A robot waiter holds its trays on its hands. Inside the plastic right arm we need the member that really carries them, 120 a year.

Start at the shoulder joint's face, on the arm's axis; x is outward, y ahead, z up. A steel flange, 7.94 mm thick, will be bored to suit and welded on there. The upper arm's centre line hangs at x = 110.4, and the forearm's runs ahead at z = -222. The trays' frame is screwed down through two upright steel sleeves, 14.3 mm across and 28 mm long, at y = 280 and 335.

The shells are 65 mm wide inside at the upper arm, and 45 mm at the wrist, y = 235. A 5 mm cable shares that space. The palm closes at y = 351. At worst 184 N hangs at y = 315.

The load hangs 315 mm ahead of the shoulder, so the member is bent in the upper arm and twisted in the stub above it, with 58 N m in each. A round tube handles both. It can also follow the arm in one piece with two bends, which leaves no weld at the elbow.

S235 tube of 25.4 x 3 mm has a section modulus of 1,061 mm³, which gives 55 MPa. It leaves about 20 mm around it in the upper arm and 10 mm at the wrist, enough for the cable. Both bends have a radius of 50 mm, so one bending tool makes them.

The tube starts 1 mm inside the flange's face, clear of the joint. It ends at y = 350. Two 14.5 mm holes go through both walls for the sleeves, which stand 1.3 mm proud for their welds. The drilled sections see little: 117 N x 55 mm = 6.4 N m.

The part in FreeCAD (millimetres):

```python
"""Right arm core. The origin is on the floor, midway between the robot's drive wheels; the brief's datum, on the shoulder joint's face, lies at (90.64, 0, 1190)."""

import math

import FreeCAD as App
import Part
from FreeCAD import Vector

THICK = 7.94
POST = 25.4
POST_X = 70
SHOULDER_Z = 1190
FLANGE_X = POST_X + POST / 2 + THICK
CORE_D, CORE_WALL, CORE_BEND, CORE_END = 25.4, 3, 50, 350
CRUSH_HOLE = 14.5
ARM_X = 201
ELBOW_Z = 968
HAND_SCREWS = (280, 335)
CORE_START = FLANGE_X + 1
side = 1

# Path: out from the shoulder, down to the elbow, then ahead to the hand
start = Vector(side * CORE_START, 0, SHOULDER_Z)
shoulder_in = Vector(side * (ARM_X - CORE_BEND), 0, SHOULDER_Z)
shoulder_out = Vector(side * ARM_X, 0, SHOULDER_Z - CORE_BEND)
elbow_in = Vector(side * ARM_X, 0, ELBOW_Z + CORE_BEND)
elbow_out = Vector(side * ARM_X, CORE_BEND, ELBOW_Z)
end = Vector(side * ARM_X, CORE_END, ELBOW_Z)

# Distance from a bend's corner to its arc's middle, along each axis
inset = CORE_BEND * (1 - math.sqrt(0.5))
shoulder_mid = Vector(side * (ARM_X - inset), 0, SHOULDER_Z - inset)
elbow_mid = Vector(side * ARM_X, inset, ELBOW_Z + inset)

path = Part.Wire([
    Part.LineSegment(start, shoulder_in).toShape(),
    Part.Arc(shoulder_in, shoulder_mid, shoulder_out).toShape(),
    Part.LineSegment(shoulder_out, elbow_in).toShape(),
    Part.Arc(elbow_in, elbow_mid, elbow_out).toShape(),
    Part.LineSegment(elbow_out, end).toShape(),
])


def sweep_circle(radius):
    profile = Part.Wire([Part.makeCircle(radius, start, Vector(side, 0, 0))])
    return path.makePipeShell([profile], True, False)


core = sweep_circle(CORE_D / 2).cut(sweep_circle(CORE_D / 2 - CORE_WALL))

for y in HAND_SCREWS:
    core = core.cut(Part.makeCylinder(CRUSH_HOLE / 2, 2 * CORE_D, Vector(side * ARM_X, y, ELBOW_Z - CORE_D)))

result = core
Part.show(result)
```
